The lower part of a drone's slide-in battery case. Datum: middle of the case's front face, on the rails it slides on; y rearward, z up.

- Guides in the body: 23.6 mm apart, up to z 2.75. The case ends at y 62.5, rounded to suit the tail.
- Lid: joined at z 10.
- Pouch cell: 20 x 41.5 x 8 mm from y 8, which may swell by 1 mm.
- Socket: 6 x 5 x 4 mm at the middle of the front face, its top at z 10. It has a flange 7.6 mm wide from y 1.1 to 2.0, with a tab 2 mm wide that reaches 1 mm below. It takes the push of plugging and must not go in upside down.
- Latch in the body's floor: a catch 6 mm wide and 0.7 mm high from y 51.8 to 54.5. It lets go at a 15 N pull.
- Dropped from 1 m in use; a punctured cell can burn.
- At least 100,000 a year, plus spares.

The cell must be shielded on every side, so the tray is a deep tub in ABS, 23 mm wide at the rim with 1 mm walls. The draft narrows it to 22.8 mm between the guides, which leaves 0.4 mm to each. The floor is 1 mm too, and 1 + 8 + 1 mm for swelling comes to the 10 mm at the rim.

A low rib behind the cell keeps it from sliding back. In front, a notch takes the socket, whose flange bears on the inside of the wall when the case is pulled off its plug. A rib behind the socket takes the push. Two more ribs carry it from below, 2.4 mm apart, with the tab between them. Both run on to y 5.5, into the rib behind, which also braces it against the push. If they stopped at y 5.0, where the socket ends, they would leave a slit 0.09 mm wide at its top and 3.6 mm deep, and mould steel that thin would break. Turned over, the tab points up and the lid won't close.

A window in the floor, 7 x 3.2 mm, drops over the catch with 0.1 mm to spare. Outside edges below are rounded by 0.8 mm to slide in easily. Inside, the corners between floor and walls are rounded by 0.5 mm, half the wall, because ABS cracks first at a sharp notch. A drop test must still show whether these corners or the ribs' sharp feet crack.

CAD program (build123d, mm):

```python
"""Battery tray. The brief's datum lies at (0, -8, 13.75) here; the axes point the same way."""

import math
from build123d import *

WALL = 1.0
DRAFT = 0.7  # walls and ribs
SHUT_DRAFT = 3  # where the mould's halves shut on each other
SIDES = (1, -1)
BELLY = 12.6
LATCH_TIP = 46.6
CATCH_Y = 43.8
CATCH_W = 6
CATCH_PLAY = 0.1
PACK_W, PACK_Y, PACK_CORNERS = 23, (-8, 54.5), (1.5, 5)
FLOOR_R = 0.5  # inside corners between floor and walls
RAIL_H = 0.15
CELL_SIZE = (20, 41.5, 8)
CELL_Y = 0
CELL_SWELL = 1  # free room over the cell
PACK_Z = BELLY + WALL + RAIL_H
PACK_SPLIT = PACK_Z + WALL + CELL_SIZE[2] + CELL_SWELL
PLUG_SIZE = (6, 5, 4)
PLUG_Z = PACK_SPLIT - PLUG_SIZE[2] / 2


def lean(height, draft=DRAFT):
    return abs(height) * math.tan(math.radians(draft))


def tapered(plan, root, tip, draft=DRAFT):
    """A flat sketch raised from height root to height tip, narrowing by the draft."""
    prism = Solid.extrude((Pos(0, 0, root) * plan).faces()[0], (0, 0, tip - root))
    return prism.draft(prism.faces().sort_by(Axis.Z)[1:-1], Plane((0, 0, root), z_dir=(0, 0, tip - root)), draft)


def oblong(xs, ys, corner=0.0):
    """A rectangle that spans xs and ys; a slot, if its corners are half its width."""
    width, length = abs(xs[1] - xs[0]), abs(ys[1] - ys[0])
    with BuildSketch() as plan:
        with Locations((sum(xs) / 2, sum(ys) / 2)):
            if corner > min(width, length) / 2 - 0.01:
                SlotOverall(max(width, length), min(width, length), rotation=90 * (length > width))
            elif corner:
                RectangleRounded(width, length, corner)
            else:
                Rectangle(width, length)
    return plan.sketch


def about(width, middle=0.0):
    return middle - width / 2, middle + width / 2


def rib(xs, ys, root, tip, draft=DRAFT):
    """A drafted block that spans xs and ys at its tip."""
    grow = 2 * lean(tip - root, draft)
    return tapered(oblong(*(about(abs(b - a) + grow, (a + b) / 2) for a, b in (xs, ys))), root, tip, draft)


def block(xs, ys, zs):
    return Solid.make_box(*(abs(b - a) for a, b in (xs, ys, zs)), Plane((min(xs), min(ys), min(zs))))


def rounded_plan(width, ys, corners, inset=0.0):
    """A rectangle about x = 0 with one corner radius in front and another behind."""
    with BuildSketch() as plan:
        with Locations((0, sum(ys) / 2)):
            Rectangle(width - 2 * inset, ys[1] - ys[0] - 2 * inset)
        for end, radius in zip((0, -1), corners):
            fillet(plan.vertices().group_by(Axis.Y)[end], max(radius - inset, 0.4))
    return plan.sketch


def pack_plan(inset=0.0):
    return rounded_plan(PACK_W, PACK_Y, PACK_CORNERS, inset)


def pack_room():
    """Inside of the tub. Its front corners are sharp in the plan, so that one fillet rounds them together with the floor's edges."""
    with BuildSketch() as plan:
        with Locations((0, sum(PACK_Y) / 2)):
            Rectangle(PACK_W - 2 * WALL, PACK_Y[1] - PACK_Y[0] - 2 * WALL)
        fillet(plan.vertices().group_by(Axis.Y)[-1], PACK_CORNERS[1] - WALL)
    room = tapered(plan.sketch, PACK_SPLIT, PACK_Z + WALL)
    uprights = room.edges().sort_by(Axis.Y)[1:3]  # the draft puts them between the front's upper and lower edge
    return room.fillet(FLOOR_R, [*room.faces().sort_by(Axis.Z)[0].edges(), *uprights])


def pack_openings():
    """Notch for the socket and window for the latch."""
    return [rib(about(PLUG_SIZE[0] + 0.1), (PACK_Y[0] - 1, PACK_Y[0] + 1.5), PACK_SPLIT, PACK_SPLIT - PLUG_SIZE[2], SHUT_DRAFT),
            block(about(CATCH_W + 1), (CATCH_Y - CATCH_PLAY, LATCH_TIP + 0.3), (PACK_Z, PACK_Z + WALL))]


floor, socket_x, socket_floor = PACK_Z + WALL, PLUG_SIZE[0] / 2 + 0.05, PLUG_Z - PLUG_SIZE[2] / 2
cell_end = CELL_Y + CELL_SIZE[1] + 0.5
with BuildPart() as tray:
    add(tapered(pack_plan(), PACK_SPLIT, PACK_Z))
    fillet(tray.faces().sort_by(Axis.Z)[0].edges(), 0.8)
    add(pack_room(), mode=Mode.SUBTRACT)
    add(rib((-PACK_W / 2 + 0.6, PACK_W / 2 - 0.6), (cell_end, cell_end + 0.9), floor - 0.3, floor + 4))
    for side in SIDES:
        add(rib((side * 1.2, side * 2.1), (PACK_Y[0] + 0.6, PACK_Y[0] + PLUG_SIZE[1] + 0.5), floor - 0.3, socket_floor))  # into the rib behind
    add(rib((-socket_x, socket_x), (PACK_Y[0] + PLUG_SIZE[1] + 0.1, PACK_Y[0] + PLUG_SIZE[1] + 1), floor - 0.3, socket_floor + 1))
    add(pack_openings(), mode=Mode.SUBTRACT)

result = tray.part
```
